In a robot joint, a sprung pin must stop the motor shaft when the power fails. This part is the wheel that the pin catches. It sits in a slip clutch on the shaft.

- Runs on a sleeve of 27 mm diameter, between two friction linings 27.2 mm inside and 36 mm outside, pressed together with 175 N.
- The clutch slips at 1.95 N m, at most 2.5 N m.
- The stop pin, 3 mm thick, moves radially in the wheel's mid-plane. Its tip stands 21.5 mm from the shaft axis when withdrawn and 18.5 mm when dropped. The pin's guide ends 21.4 mm from the axis.
- A 0.4 N spring drives the 1.7 g pin.
- It must catch at 3,000 rpm, either way round, and within a quarter turn from rest.
- Dry; 1,800 a year.

The time that the pin has to fall sets the number of spokes. At 3,000 rpm a quarter turn lasts 5 ms. With four spokes the open gap passes in just under 4 ms, and the spring throws the pin at least 1.5 mm, well past the spoke tips at 20.9 mm. Between eight spokes a pin that starts with the gap would fall only 0.3 mm in about 1.5 ms, and then land on the next spoke's tip instead of in front of it.

The wheel is flat, so it is cut by laser from 1.5 mm hard spring steel strip and tumbled. Its 36 mm disc matches the linings and stays 0.5 mm inside the dropped pin. The bore has 0.15 mm of play a side on the sleeve, so the wheel can slip.

Each spoke is 3.5 mm wide, with 0.8 mm radii at root and tip. If the pin catches only its end, 2.5 N m gives about 122 N and 100 MPa at the root, little for this steel. That is only the clutch's load. At 3,000 rpm the wheel's own inertia, about 1.5 kg mm², brings another 0.07 J, which the clutch can't soften. If spoke, pin and guide together give 0.1 mm, the blow is about 1.5 kN, and with the pin 2 mm above the root it makes some 950 MPa there; if they give less, it is more. So the strip must have a tensile strength of at least 1,500 MPa, and the spokes must be proved by repeated stops from full speed before the wheel is made in number. The symmetrical shape works in both directions.

The model, in FreeCAD:

```python
"""Large star wheel."""

import math
import FreeCAD as App
import Part
from FreeCAD import Vector

PIN_STROKE = 3
STAR_THICK, STAR_SPOKES = 1.5, 4
SEAT_WALL = 1

ball = (25, 37, 7)  # motor shaft
hub_r = 18  # brake
shaft_r = ball[0] / 2
seat_r = shaft_r + SEAT_WALL

spoke_w = 3.5
round_r = 0.8
half_w = spoke_w / 2
tip = hub_r - 0.1 + PIN_STROKE
diag = round_r * math.sqrt(0.5)

# Root fillet, tangent to the hub and to the side of the spoke
root_y = half_w + round_r
root_x = math.sqrt((hub_r + round_r) ** 2 - root_y ** 2)
root_angle = math.atan2(root_y, root_x)
hub_x = hub_r * math.cos(root_angle)
hub_y = hub_r * math.sin(root_angle)
mid_angle = (root_angle + math.pi + 1.5 * math.pi) / 2
mid_x = root_x + round_r * math.cos(mid_angle)
mid_y = root_y + round_r * math.sin(mid_angle)

# One spoke along x, with the hub arc that leads to the next one
half_step = math.pi / STAR_SPOKES
next_angle = 2 * half_step - root_angle
spoke = [
    Part.Arc(Vector(hub_x, -hub_y, 0), Vector(mid_x, -mid_y, 0), Vector(root_x, -half_w, 0)),
    Part.LineSegment(Vector(root_x, -half_w, 0), Vector(tip - round_r, -half_w, 0)),
    Part.Arc(Vector(tip - round_r, -half_w, 0),
             Vector(tip - round_r + diag, -half_w + round_r - diag, 0),
             Vector(tip, -half_w + round_r, 0)),
    Part.LineSegment(Vector(tip, -half_w + round_r, 0), Vector(tip, half_w - round_r, 0)),
    Part.Arc(Vector(tip, half_w - round_r, 0),
             Vector(tip - round_r + diag, half_w - round_r + diag, 0),
             Vector(tip - round_r, half_w, 0)),
    Part.LineSegment(Vector(tip - round_r, half_w, 0), Vector(root_x, half_w, 0)),
    Part.Arc(Vector(root_x, half_w, 0), Vector(mid_x, mid_y, 0), Vector(hub_x, hub_y, 0)),
    Part.Arc(Vector(hub_x, hub_y, 0),
             Vector(hub_r * math.cos(half_step), hub_r * math.sin(half_step), 0),
             Vector(hub_r * math.cos(next_angle), hub_r * math.sin(next_angle), 0)),
]

edges = []
for i in range(STAR_SPOKES):
    angle = 180 / STAR_SPOKES + i * 360 / STAR_SPOKES
    for curve in spoke:
        edges.append(curve.toShape().rotated(Vector(0, 0, 0), Vector(0, 0, 1), angle))

plan = Part.Face(Part.Wire(edges))
star = plan.extrude(Vector(0, 0, STAR_THICK))
star = star.cut(Part.makeCylinder(seat_r + 0.15, STAR_THICK + 2, Vector(0, 0, -1)))

result = star
Part.show(result)
```
